Main board and rear frame of a small two-wheel robot; 200 a year, used indoors. Datum: middle of the axle, x to the robot's left, y rearward, mm.
- Motors lie on top along x, gearboxes butting at x = ±59.5. Their clamps need M3 at x ±32.4 and ±55.5, y ±13.9.
- M3 x 8 standoffs on top at x ±25.3, y -8 and -30. A neck hangs under the rear pair.
- Controller sockets: two rows of 15 pins, 15.24 apart, centred on y -0.2.
- Neck header: 11 pins at y -11.1.
- Two-pin headers: battery (-17.8, -30), motors (±28.7, 3.1), their pins in line along y. Three-pin: remote (17, 11.2), encoders (±37.6, -22.2) at 45°. All pitches 2.54.
- Buzzer legs 4 apart at (-24, 13.8); switch pegs 3 apart at (9.5, 18.8).
- Load: 50 N down on the controller, with the wheels standing at x ±78.5.

The board has to be structure as well as circuit, so I use 1.6 mm FR4, drilled and routed to shape.

The 50 N case settles the middle. Half of it at each wheel, 78.5 mm out, gives about 1,960 N mm at the centreline. There the board is 49 mm deep, less three 1 mm pin holes, so the stress is about 100 MPa. FR4 takes that, though the board bows visibly. I therefore keep the windows out of the middle.

The board ends at x = ±59.5, so that its edge is a stop for each gearbox. Between the clamp screws the front edge steps in to y -11.9.

Clamp holes are 3.2 mm. Standoff holes are 3.5 mm, so that a countersunk head sinks a little deeper: an M3 x 6 screw then has 3 mm of thread in the standoff, one full diameter. Pin holes are 1 mm for 0.64 mm square pins.

CAD program (CadQuery, mm):

```python
"""Deck board. z = 0 is its underside, 7.6 below the middle of the axle."""

import math
import cadquery as cq

SIDES = (1, -1)  # left, right
M3_HOLE = 3.2
STANDOFF_HOLE = 3.5
STANDOFF_X, STANDOFF_YS = 25.3, (-8, -30)  # rear, front
MOTOR_X = 59.5  # there the round gearbox butts on the clamp and on the deck's edge
BOARD_T = 1.6
SADDLE_X1 = MOTOR_X
CLAMP_SCREW_XS, CLAMP_SCREW_Y = (32.4, 55.5), 13.9
EAR_Y = 17.2
EAR_CORNER = 1.8
NOTCH_XS, NOTCH_Y = (36.7, 42, 47, 52.3), 11.9
PITCH = 2.54
PIN_HOLE = 1
LINK_PINS = 11
LINK_Y = -11.1
BATTERY_AT = (-17.8, -30)
ENCODER_AT, ENCODER_ANGLE = (37.6, -22.2), 45
MOTOR_HEADER_AT = (28.7, 3.1)
NANO_Y = -0.2
NANO_PINS = 15
NANO_ROWS = 15.24
DECK_REAR = 21
DECK_HALF = [
    (11.2, -28.2, 1), (15.3, -32.9, 1), (28.2, -32.9, 2.9), (28.2, -25.4, 1), (37.4, -25.4, 1), (44.4, -19.4, 0.4),
    (43.4, -18.6, 0.4), (36.2, -18.6, 0.5), (NOTCH_XS[0], -EAR_Y, 0.5), (NOTCH_XS[1], -NOTCH_Y, 1), (NOTCH_XS[2], -NOTCH_Y, 1),
    (NOTCH_XS[3], -EAR_Y, 1), (SADDLE_X1 - EAR_CORNER, -EAR_Y, 1), (SADDLE_X1, EAR_CORNER - EAR_Y, 1),
    (SADDLE_X1, EAR_Y - EAR_CORNER, 1), (SADDLE_X1 - EAR_CORNER, EAR_Y, 1), (30.5, EAR_Y, 1), (26.7, DECK_REAR, 1),
]
SIDE_WINDOW = [(26, -15.5, 1), (26, -20.8, 1), (27.2, -22, 1), (33.3, -22, 0.6), (33.3, -19.8, 0.6), (28.8, -19.8, 0.6), (28.8, -14, 0.6), (27.5, -14, 1)]
CORNER_WINDOW = [(16.5, -24.4, 0.6), (24.2, -24.4, 0.8), (24.2, -19.6, 0.6), (22.6, -18.4, 0.6)]  # left side only
BUZZER_AT, BUZZER_LEGS, BUZZER_HOLE = (-24, 13.8), 4, 0.9
REMOTE_AT = (17, 11.2)  # socket of the remote start module
SWITCH_AT, SWITCH_PEGS, PEG_HOLE = (9.5, DECK_REAR - 2.2), 3, 0.9  # power switch


def row(count, pitch=PITCH):
    """Evenly spaced places about zero."""
    return [(k - (count - 1) / 2) * pitch for k in range(count)]


def both_sides(*points):
    return [(side * x, y) for side in SIDES for x, y in points]


def mirrored(corners):
    return [(-x, y, r) for x, y, r in reversed(corners)]


def outline(corners):
    """A closed wire from corners (x, y, radius)."""
    points = [cq.Vector(x, y) for x, y, _ in corners]
    wire = cq.Workplane("XY")
    for i, (_, _, radius) in enumerate(corners):
        corner = points[i]
        back = (points[i - 1] - corner).normalized()
        ahead = (points[(i + 1) % len(points)] - corner).normalized()
        half = back.getAngle(ahead) / 2
        start = corner + back * (radius / math.tan(half))
        middle = corner + (back + ahead).normalized() * (radius / math.sin(half) - radius)
        end = corner + ahead * (radius / math.tan(half))
        wire = wire.lineTo(start.x, start.y) if i else wire.moveTo(start.x, start.y)
        wire = wire.threePointArc((middle.x, middle.y), (end.x, end.y))
    return wire.close()


def header_pins(at, count, angle=0, pitch=PITCH):
    """The pins of a header on its board, from pin 1."""
    return [(at[0] + u * math.cos(math.radians(angle)), at[1] + u * math.sin(math.radians(angle))) for u in row(count, pitch)]


CLAMP_SCREWS = both_sides(*[(x, sign * CLAMP_SCREW_Y) for x in CLAMP_SCREW_XS for sign in (-1, 1)])
STANDOFFS = both_sides(*[(STANDOFF_X, y) for y in STANDOFF_YS])
SOCKET_YS = [NANO_Y + sign * NANO_ROWS / 2 for sign in (-1, 1)]
ENCODER_HEADERS = [((side * ENCODER_AT[0], ENCODER_AT[1]), 90 - side * (90 - ENCODER_ANGLE)) for side in SIDES]
MOTOR_HEADERS = both_sides(MOTOR_HEADER_AT)
LINK_HOLES = header_pins((0, LINK_Y), LINK_PINS)

pins = [pin for y in SOCKET_YS for pin in header_pins((0, y), NANO_PINS)]
pins += LINK_HOLES + header_pins(BATTERY_AT, 2) + header_pins(REMOTE_AT, 3)
pins += [pin for at, angle in ENCODER_HEADERS for pin in header_pins(at, 3, angle)]
pins += [pin for at in MOTOR_HEADERS for pin in header_pins(at, 2, 90)]

deck = outline(DECK_HALF + mirrored(DECK_HALF)).extrude(BOARD_T)
for window in (SIDE_WINDOW, mirrored(SIDE_WINDOW), CORNER_WINDOW):
    deck = deck.cut(outline(window).extrude(BOARD_T))

result = (
    deck.faces(">Z").workplane(origin=(0, 0, 0))
    .pushPoints(CLAMP_SCREWS).hole(M3_HOLE)
    .pushPoints(STANDOFFS).hole(STANDOFF_HOLE)
    .pushPoints(pins).hole(PIN_HOLE)
    .pushPoints(header_pins(BUZZER_AT, 2, pitch=BUZZER_LEGS)).hole(BUZZER_HOLE)
    .pushPoints(header_pins(SWITCH_AT, 2, pitch=SWITCH_PEGS)).hole(PEG_HOLE)
)
```
